The waist motor of a small robot hangs inside its base, beside a hollow reducer that it drives by belt. This part connects the two. Datum: the reducer's axis; the motor lies at 180°.
- Motor: 400 W, 1.8 kg, axis 90 mm from the datum. Face 60 mm square, 50 mm pilot, four M5 screws on a 70 mm circle, entering from the motor's side.
- Support: four posts with M4 threads on a 78 mm circle, at 45°, 110°, 250° and 315°.
- The belt needs 3 mm of adjustment.
- Pulley and belt, 59 mm across, turn just behind; the fitter must see and reach them. A 28 mm cable tube passes through the middle.
- An M4 post for a cable clip, 5 mm from the datum away from the motor and 39 mm to one side.
- Motor heat must flow into the posts.
- Walls: 100 mm apart beside the motor.
- 1,000 a year.

Heat decides the material. Aluminium 6061 conducts about three times as well as mild steel, so I use it at 6 mm, which also gives the M5 motor screws seven turns of thread. The plate is flat, so it is laser cut, tapped and tumbled, and left bare.

Its outline is a 94 mm disc round the reducer, running into a tongue for the motor that tapers to 66 mm at its end. A window of 31 mm radius, drawn out toward the motor, leaves the pulley's rim and the start of the belt open to eye and finger. The cable tube passes through it too. Between window and motor pilot 17 mm of metal remains, and a band runs along each side to carry heat to the posts.

Four slots, 4.5 mm wide with 3 mm of travel, point along the line to the motor, so sliding the whole plate tightens the belt. The pilot hole is 50.4 mm, and the clip's post has its own M4 thread.

CAD program (build123d, mm):

```python
"""J1 motor plate."""

import math
from collections import namedtuple
from build123d import *

PLATE = 4  # the base's panels
SHEET = 2
SLIDE = 3  # belt take-up in a motor plate's slots
Thread = namedtuple("Thread", "pitch core clear head key")
METRIC = {3: Thread(0.5, 2.5, 3.4, 5.5, 2.5), 4: Thread(0.7, 3.3, 4.5, 7, 3), 5: Thread(0.8, 4.2, 5.5, 8.5, 4),
          6: Thread(1, 5, 6.6, 10, 5), 8: Thread(1.25, 6.8, 9, 13, 6), 16: Thread(1.5, 14.5, 16.2, 24, 14)}
Gear = namedtuple("Gear", "size ratio body flange flange_top seat length pilot pilot_h pcd n m out out_pcd out_n out_m centre bore pin grams")
J1_GEAR = Gear(25, 80, 90, 115, 14, 23, 50.5, 42, 6, 102, 12, 4, 76, 57, 12, 4, 36, 29, 4, 2050)
J4_GEAR = Gear(17, 50, 64, 84, 15, 22, 50.5, 32, 7, 74, 12, 3, 54, 40, 12, 3, 25, 19, 4, 1000)
POST_PCD = {25: 78, 17: 57}  # threads for a motor plate in a hollow unit's cover
POST_ANGLES = {25: (45, 110, 250, 315), 17: (5, 85, 165)}
Motor = namedtuple("Motor", "watts torque side pilot pcd m bolts screw shaft reach flange length grams")
MOTOR_400 = Motor(400, 1.27, 60, 50, 70, 5, 4, 12, 14, 21, 6, 120, 1800)
MOTOR_200 = Motor(200, 0.64, 60, 50, 70, 5, 4, 12, 14, 21, 6, 102, 1300)
MOTOR_100 = Motor(100, 0.32, 40, 30, 46, 4, 2, 8, 8, 21, 4, 98, 740)
MOTOR_50 = Motor(50, 0.16, 40, 30, 46, 4, 2, 8, 8, 18, 4, 86, 540)
Belt = namedtuple("Belt", "driven driver length width")  # HTD 3M
BELTS = {"J1": Belt(60, 60, 360, 9), "J3": Belt(36, 30, 420, 9), "J4": Belt(48, 40, 225, 6), "J5": Belt(24, 24, 354, 6), "J6": Belt(24, 24, 264, 6)}
BELT_PITCH = 3
BASE_HATCH = [(0, 0, 94), (-88, 84, -21), (-134, 44, 19), (-134, -44, 19), (-88, -84, -21)]
HATCH_SCREWS = [(75, 44), (-15, 86), (-143, 53), (-143, -53), (-15, -86), (75, -44)]
PANEL_WIDTH = 110
PANEL = (20, 94)  # from, to in height
BATTERY_COVER = (96, 154)
PANEL_EDGE = 6  # to its screws
Socket = namedtuple("Socket", "at barrel screws flange pin rings earths")
SOCKETS = {"Power socket": Socket((-20, 67), 38, 34.9, 43, 1.6, ((5, 3), (13, 9), (21, 15), (29, 21)), 7),
           "Signal socket": Socket((24, 67), 31.8, 29.4, 36.5, 1, ((0, 1), (8, 6), (16, 14), (23, 20)), 0)}
AIR_PORTS = [(-28, 34), (28, 34)]
NETWORK_PORT = (0, 34)
EARTH_STUDS = [(-16, 29), (16, 29)]
OUTSIDE_EARTH = (-40, 38)  # for the user's own earth conductor
HOLDER_SCREWS = 65
HOLDER_HEIGHT = 124
POST_SHEET = 6  # the motor plates of J1 and J4: aluminium on brass posts, to carry the heat away
BATTERY_BOARD = (70, 90)
BATTERY_BOARD_X = 25
BOARD_EDGE = 4.5  # to its screws
J3_SLOTS = [(-12, 42), (12, 44), (39, 12)]  # from the motor
J4_MOTOR_Y = -10
J5_SLOTS = [(8, 29), (-8, 29), (-8, -29), (8, -29)]  # from the motor
J6_SLOTS = [(42, 15), (42, -15), (31, -15), (31, 15)]
WRIST_LID = (38, 48)
WRIST_LID_SCREWS = (28, 38)
DISC = (185, 3)
STUD = (8, 11, 20)  # thread, length in the hub, length through disc and peg
J1_TIE_POST = (4, 7, 40, 6)
ELBOW_POST = (4, 7, 35, 6)
J1_POST_AT = (5, 39)
ELBOW_POST_AT = (-26, -19)  # on the J4 motor plate: its clip keeps the loom 4 clear of the motor


def polar(pcd, n, start=0):
    return around(pcd, [start + 360 * k / n for k in range(n)])


def around(pcd, angles):
    return [(pcd / 2 * math.cos(math.radians(a)), pcd / 2 * math.sin(math.radians(a))) for a in angles]


def grid(wide, high, x=0, y=0):
    return [(x + i * wide / 2, y + j * high / 2) for i, j in ((1, 1), (-1, 1), (-1, -1), (1, -1))]


def oblong(x0, x1, y0, y1, r):
    return [(x1 - r, y1 - r, r), (x0 + r, y1 - r, r), (x0 + r, y0 + r, r), (x1 - r, y0 + r, r)]


def sized(points, size):
    return [(x, y, size) for x, y in points]


def flipped(points):
    """An outline or pattern as seen from the other side."""
    return [(x, -y, *rest) for x, y, *rest in reversed(points)]


def posts(gear):
    return around(POST_PCD[gear.size], POST_ANGLES[gear.size])


def motor_bolts(motor, x=0, y=0):
    return [(x + u, y + v) for u, v in polar(motor.pcd, motor.bolts, 45)]


def clear(m):
    return METRIC[m].clear


def pitch_radius(teeth):
    return teeth * BELT_PITCH / (2 * math.pi)


def centres(belt):
    r1, r2 = pitch_radius(belt.driven), pitch_radius(belt.driver)
    straight = belt.length - math.pi * (r1 + r2)
    return (straight + math.sqrt(straight ** 2 - 8 * (r1 - r2) ** 2)) / 4


def panel_screws(panel):
    return grid(PANEL_WIDTH - 2 * PANEL_EDGE, panel[1] - panel[0] - 2 * PANEL_EDGE, 0, sum(panel) / 2)


J1_MOTOR = (-centres(BELTS["J1"]), 0)
J4_MOTOR = (J4_MOTOR_Y, -math.sqrt(centres(BELTS["J4"]) ** 2 - J4_MOTOR_Y ** 2))
J1_MOTOR_PLATE = [(0, 0, 47), (-62, 39, 8), (J1_MOTOR[0] - 25, 25, 8), (J1_MOTOR[0] - 25, -25, 8), (-62, -39, 8)]
J1_BELT_WINDOW = [(0, 0, 31), (-40, 23, 8), (-40, -23, 8)]
J4_SPOKES = [(*around(pcd, [angle])[0], r) for post in POST_ANGLES[J4_GEAR.size] for pcd, angle, r in ((POST_PCD[J4_GEAR.size], post, 7), (60, post + 40, -10))][:-1]
J3_MOTOR_PLATE = flipped([(*J3_SLOTS[2], 7.5), (*J3_SLOTS[1], 7.5), (*J3_SLOTS[0], 7.5), (-25, 25, 5), (-25, -25, 5), (25, -25, 5)])
J4_MOTOR_PLATE = [*J4_SPOKES, *[(J4_MOTOR[0] + x, J4_MOTOR[1] - 16, 6) for x in (-15, 15)], (16.5, -12, -5)]
J5_MOTOR_PLATE = [(17, 17, 5), (10, 29, 6), (-10, 29, 6), (-17, 17, 5), (-17, -17, 5), (-10, -29, 6), (10, -29, 6), (17, -17, 5)]
J6_MOTOR_PLATE = oblong(-21, 49, -21, 21, 4)
WRIST_COVER = oblong(-WRIST_LID[0] / 2, WRIST_LID[0] / 2, -WRIST_LID[1] / 2, WRIST_LID[1] / 2, 5)


def grown(corners, by):
    return [(x, y, r + by) for x, y, r in corners]


def arcs(corners):
    """Start, middle and end of the arc at each corner of an outline, and its radius."""
    normals = [math.atan2(b[1] - a[1], b[0] - a[0]) - math.acos((a[2] - b[2]) / math.dist(a[:2], b[:2])) for a, b in zip(corners, [*corners[1:], corners[0]])]
    found = []
    for k, (x, y, r) in enumerate(corners):
        start = normals[k - 1]
        turn = (normals[k] - start) % math.tau if r > 0 else -((start - normals[k]) % math.tau)
        found.append((*[(x + r * math.cos(start + f * turn), y + r * math.sin(start + f * turn)) for f in (0, 0.5, 1)], r))
    return found


def outline(corners, grow=0):
    with BuildSketch() as sketch:
        if len(corners) == 1:
            with Locations(corners[0][:2]):
                Circle(corners[0][2] + grow)
        else:
            bends = arcs(grown(corners, grow))
            with BuildLine():
                for before, (start, middle, end, _) in zip([bends[-1], *bends], bends):
                    Line(before[2], start)
                    ThreePointArc(start, middle, end)
            make_face()
    return sketch.sketch


Flat = namedtuple("Flat", "corners thick holes threads slots windows", defaults=((), (), ()))


def motor_plate(corners, motor, at, slots, angle, cable_hole=0, threads=(), thick=None, windows=()):
    """In steel it is as thick as the thread of the motor's screws."""
    holes = [(*at, motor.pilot + 0.4)] + ([(0, 0, cable_hole)] if cable_hole else [])
    return Flat(corners, thick or motor.m, holes, [*sized(motor_bolts(motor, *at), motor.m), *threads], sized(slots, angle), windows)


def rear_plate(panel):
    return oblong(-PANEL_WIDTH / 2, PANEL_WIDTH / 2, *panel, 4)


BATTERY_BOARD_SCREWS = grid(BATTERY_BOARD[0] - 2 * BOARD_EDGE, BATTERY_BOARD[1] - 2 * BOARD_EDGE)
HOLDER_EARS = [(HOLDER_SCREWS / 2, 0), (-HOLDER_SCREWS / 2, 0)]
SOCKET_SCREWS = [at for socket in SOCKETS.values() for at in grid(socket.screws, socket.screws, *socket.at)]
FLATS = {
    "disc": Flat([(0, 0, DISC[0] / 2)], DISC[1], [(0, 0, STUD[0] + 0.4)]),
    "wrist cover": Flat(WRIST_COVER, SHEET, sized(grid(*WRIST_LID_SCREWS), clear(3))),
    "bottom plate": Flat(BASE_HATCH, PLATE, sized(HATCH_SCREWS, clear(4)), [(x + BATTERY_BOARD_X, y, 3) for x, y in BATTERY_BOARD_SCREWS]),
    "connector panel": Flat(rear_plate(PANEL), PLATE, sized(panel_screws(PANEL), clear(4)) + [(*socket.at, socket.barrel + 0.4) for socket in SOCKETS.values()],
                            [*sized(SOCKET_SCREWS, 3), *sized(AIR_PORTS, 8), (*NETWORK_PORT, 16), *sized([*EARTH_STUDS, OUTSIDE_EARTH], 4)]),
    "battery cover": Flat(rear_plate(BATTERY_COVER), PLATE, sized(panel_screws(BATTERY_COVER), clear(4)), [(x, HOLDER_HEIGHT, 3) for x, _ in HOLDER_EARS]),
    "J1 motor plate": motor_plate(J1_MOTOR_PLATE, MOTOR_400, J1_MOTOR, posts(J1_GEAR), 0, 0, [(*J1_POST_AT, J1_TIE_POST[0])], POST_SHEET, [J1_BELT_WINDOW]),
    "J3 motor plate": motor_plate(J3_MOTOR_PLATE, MOTOR_200, (0, 0), flipped(J3_SLOTS), 90),
    "J4 motor plate": motor_plate(J4_MOTOR_PLATE, MOTOR_100, J4_MOTOR, posts(J4_GEAR), 80, 22, [(*ELBOW_POST_AT, ELBOW_POST[0])], POST_SHEET),
    "J5 motor plate": motor_plate(J5_MOTOR_PLATE, MOTOR_100, (0, 0), J5_SLOTS, 0),
    "J6 motor plate": motor_plate(J6_MOTOR_PLATE, MOTOR_50, (0, 0), J6_SLOTS, 0),
}
flat = FLATS["J1 motor plate"]

with BuildPart() as piece:
    with BuildSketch():
        add(outline(flat.corners))
        for window in flat.windows:
            add(outline(window), mode=Mode.SUBTRACT)
        for x, y, d in [*flat.holes, *flat.threads]:
            with Locations((x, y)):
                Circle(d / 2, mode=Mode.SUBTRACT)
        for x, y, angle in flat.slots:
            with Locations((x, y)):
                SlotCenterToCenter(SLIDE, clear(4), rotation=angle, mode=Mode.SUBTRACT)
    extrude(amount=flat.thick)

result = piece.part
```
